The wrist's leads run in a hose through the middle of a robot's roll axis, past a gear room full of grease. A lining is needed that turns with the forearm and keeps grease and hose apart.

Taking the joint face between forearm and reducer as zero, with distances running back toward the elbow:

- The forearm has a 38 H7 recess, 4 mm deep, in that face. The reducer's output closes it but for a 27 mm hole.
- The reducer's hollow shaft has a 28 mm bore.
- A lip seal for a 25 mm shaft sits from 93 to 100 mm. The housing ends at 110 mm.
- The hose is 14 mm outside. Plastic bushes with 20 mm shanks, 10 mm long, and rims 3 mm thick go into both ends to guide it.
- Turning: 210° either way, at up to 450°/s.

Yearly need: 400.

A lip seal runs on this part, so it wants a hard-wearing, round surface. I turn it from C45 steel bar in two chuckings. Turning alone won't do where the lip runs: it leaves a fine spiral that can carry grease out, and plain C45 is too soft. From 90 to 103 mm back, the outside is therefore induction-hardened to at least 45 HRC, then plunge-ground to 25 h11 with a roughness of Ra 0.2 to 0.8 µm.

The seal fixes the outside at 25 mm and the bushes fix the bore at 20 mm, which leaves a 2.5 mm wall. The tube passes the reducer's output with 1 mm of air a side, and its hollow shaft with 1.5 mm.

It reaches 109 mm back, 1 mm short of the housing's end, and the rim of its bush brings the hose out into the open. A slim lead, 0.8 mm deep over 2 mm, opens the seal's lip as the tube goes in.

At the front, a flange 4 mm thick fills the forearm's recess. At 38.04 mm it is a light press fit, which centres the tube and makes it turn with the forearm. The reducer's face then traps the flange, so no screws are needed. Both ends of the bore are chamfered for the bushes.

CAD program (build123d, mm):

```python
"""Guide tube. z = 0 is the joint face; the flange lies above it, and the tube runs back toward the elbow along -z."""

import math
from collections import namedtuple
from build123d import *

INTERFERENCE = 0.02  # goes onto the flange's radius, for its press fit


def joined(spans):
    """The face inside straight spans, each led into the next by a tangent arc."""
    edges = []
    for (a, b), (c, _) in zip(spans, spans[1:] + spans[:1]):
        edges.append(Edge.make_line(a, b))
        if (c - b).length > 1e-6:
            edges.append(Edge.make_tangent_arc(b, b - a, c))
    return Face(Wire(edges))


def outline(*points):
    """A polygon through (x, y), or (x, y, r) where the corner is rounded."""
    tips, ends = [Vector(p[:2]) for p in points], []
    for k, p in enumerate(points):
        back, on = (tips[k - 1] - tips[k]).normalized(), (tips[(k + 1) % len(tips)] - tips[k]).normalized()
        cut = p[2] / math.tan(math.radians(back.get_angle(on)) / 2) if len(p) > 2 else 0
        ends.append((tips[k] + back * cut, tips[k] + on * cut))
    return joined([(a[1], b[0]) for a, b in zip(ends, ends[1:] + ends[:1])])


def spun(plane, *points, mode=Mode.ADD):
    """Revolves a profile of (radius, height) about the plane's normal."""
    return revolve(plane * (Plane.XZ * outline(*points)), Axis(plane.origin, plane.z_dir), mode=mode)


ROLL_FACE = 44
CASE_REAR = 99
CASE_FRONT = 160
GUIDE_D = 25
GUIDE_BORE = 20
ROLL_OUT_X = CASE_FRONT + ROLL_FACE
GUIDE_FLANGE, GUIDE_FLANGE_THICK = 38, 4
Turned = namedtuple("Turned", "outer inner")


def turned(profile):
    spun(Plane.XY, *profile.outer, *reversed(profile.inner or [(0, profile.outer[0][1]), (0, profile.outer[-1][1])]))


def through(d, z0, z1, lead=0.5):
    return [(d / 2 + lead, z0), (d / 2, z0 + lead), (d / 2, z1 - lead), (d / 2 + lead, z1)]


GUIDE_LENGTH = ROLL_OUT_X - CASE_REAR + 4
GUIDE_TUBE = Turned([(GUIDE_D / 2 - 0.8, -GUIDE_LENGTH), (GUIDE_D / 2, 2 - GUIDE_LENGTH), (GUIDE_D / 2, 0), (GUIDE_FLANGE / 2 + INTERFERENCE, 0), (GUIDE_FLANGE / 2 + INTERFERENCE, GUIDE_FLANGE_THICK - 0.5), (GUIDE_FLANGE / 2 - 0.5, GUIDE_FLANGE_THICK)],
                    through(GUIDE_BORE, -GUIDE_LENGTH, GUIDE_FLANGE_THICK, 0.8))

with BuildPart() as tube:
    turned(GUIDE_TUBE)

result = tube.part
```
